- Holds the servo that rocks a small robot arm, on a turning disc. Datum: disc centre on its flat top; x along the arm, z up.
- Servo lying on its side: shaft along y at x = 33.4, z = 20.5, output toward −y. The ears' rear faces are at y = 18.9. Case 40.4 × 20, centred at x = 23.3, reaching back to y = 45.6. Ear holes at x = −1.45 and 48.05, z = 15.5 and 25.5.
- Crank and link pull or push in the plane y = 0, up to 170 N at stall and about 35 N in normal holding.
- A 20 mm wide rail lies along x over the disc and may be relieved underneath. Two M3 screws pass down through everything at x = ±7, and an M4 screw comes down through the rail at x = 26.
- Room on the disc: x −17 to 57, y −49 to 45.
- The servo must come out without dismantling the rail.
- One a year, indoors.

The rail can clamp a flat foot against the disc, so one bent angle is enough: a foot under the rail and an upright for the ears. It is 3 mm aluminium, laser-cut, bent once and anodised black.

A 41 mm gap splits the upright into two legs and runs on through the bend into the foot. The case passes between the legs, and the servo lifts out once the link and its four screws are undone.

The link works 20.4 mm from the middle of the upright. At stall that is 170 × 20.4 = 3,470 N·mm. Across the lower screw holes the legs keep 12.7 mm of metal, with a section modulus of 19 mm³, so they see about 180 MPa if they share the load. The sheet yields near 190, so a stall comes close to the limit and is no working load; normal holding gives under 40.

The foot has clearance holes for the two M3 screws and an M4 thread at x = 26, so the rail's screw pulls it up tight. It runs out to y = −46 with a tapered front corner.

The model, in CadQuery:

```python
"""Servo mount. A foot under the rail and two legs for the servo's ears; the gap between the legs runs through the bend."""

import math
import cadquery as cq

SHEET = 2  # a thinner sheet, not used for this part
PLATE = 3  # this mount's sheet
TRAY_T = 1.5
BEND_R = {TRAY_T: 1.5, SHEET: 2, PLATE: 4}  # inside radius
CLEAR = {3: 3.4, 4: 4.5, 5: 5.5, 8: 9}  # clearance holes
SERVO_L = 40.4
SERVO_W = 20
SERVO_MID = -10.1  # middle of the case, from the output
SERVO_HOLES = [(SERVO_MID + x, y) for x in (-24.75, 24.75) for y in (-5, 5)]
SERVO_WINDOW = SERVO_L + 0.6
HORN_TOP = 17
HORN_R = 7
HORN_HOLES = [(-HORN_R, 0), (HORN_R, 0)]
RAIL_W = 20
CRANK_X = 33.4
CRANK_H = 20.5
PIVOT_L = 3.8
MOUNT_Y = PIVOT_L / 2 + HORN_TOP  # the servo's ears bear here
MOUNT_X, FOOT_X, FOOT_Y, FOOT_TAPER_X, FOOT_SCREW_X = (-7, 53.5), -12, -46, 30, 26


def angle_section(plane, corner, foot_to, height, t):
    """A sheet of thickness t along x = corner .. foot_to, bent up at the corner."""
    way, r = math.copysign(1, foot_to - corner), BEND_R[t]
    centre = corner + way * (r + t)
    mid = math.sqrt(0.5)
    return (
        plane.moveTo(centre, 0)
        .lineTo(foot_to, 0)
        .lineTo(foot_to, t)
        .lineTo(centre, t)
        .threePointArc((centre - way * r * mid, r + t - r * mid), (corner + way * t, r + t))
        .lineTo(corner + way * t, height)
        .lineTo(corner, height)
        .lineTo(corner, r + t)
        .threePointArc((centre - way * (r + t) * mid, (r + t) * (1 - mid)), (centre, 0))
        .close()
    )


back, top, bend = MOUNT_Y + PLATE, CRANK_H + SERVO_W / 2, PLATE + BEND_R[PLATE]

plan = (
    cq.Workplane("XY")
    .polyline([(FOOT_X, FOOT_Y), (FOOT_TAPER_X, FOOT_Y), (MOUNT_X[1], -RAIL_W), (MOUNT_X[1], back), (MOUNT_X[0], back),
               (MOUNT_X[0], back - bend - 2), (FOOT_X, 0)])
    .close()
    .extrude(top)
    .edges("|Z")
    .filter(lambda e: e.Center().y < -RAIL_W + 1)
    .fillet(6)
)
window = (
    cq.Workplane("XY", origin=(CRANK_X + SERVO_MID, back, 0))
    .box(SERVO_WINDOW, 2 * (bend + 2), top, centered=(True, True, False))
    .edges("|Z")
    .fillet(1.5)
)

mount = (
    angle_section(cq.Workplane("YZ").workplane(offset=FOOT_X), back, FOOT_Y, top, PLATE)
    .extrude(MOUNT_X[1] - FOOT_X)
    .intersect(plan.cut(window))
)
mount = (
    mount.copyWorkplane(cq.Workplane("XZ", origin=(0, back, 0)))
    .pushPoints([(CRANK_X + x, CRANK_H + z) for x, z in SERVO_HOLES])
    .circle(CLEAR[3] / 2)
    .cutBlind(PLATE)
)
mount = (
    mount.copyWorkplane(cq.Workplane("XY", origin=(0, 0, PLATE)))
    .pushPoints(HORN_HOLES)
    .hole(CLEAR[3])
    .pushPoints([(FOOT_SCREW_X, 0)])
    .hole(4)
)

result = mount
```
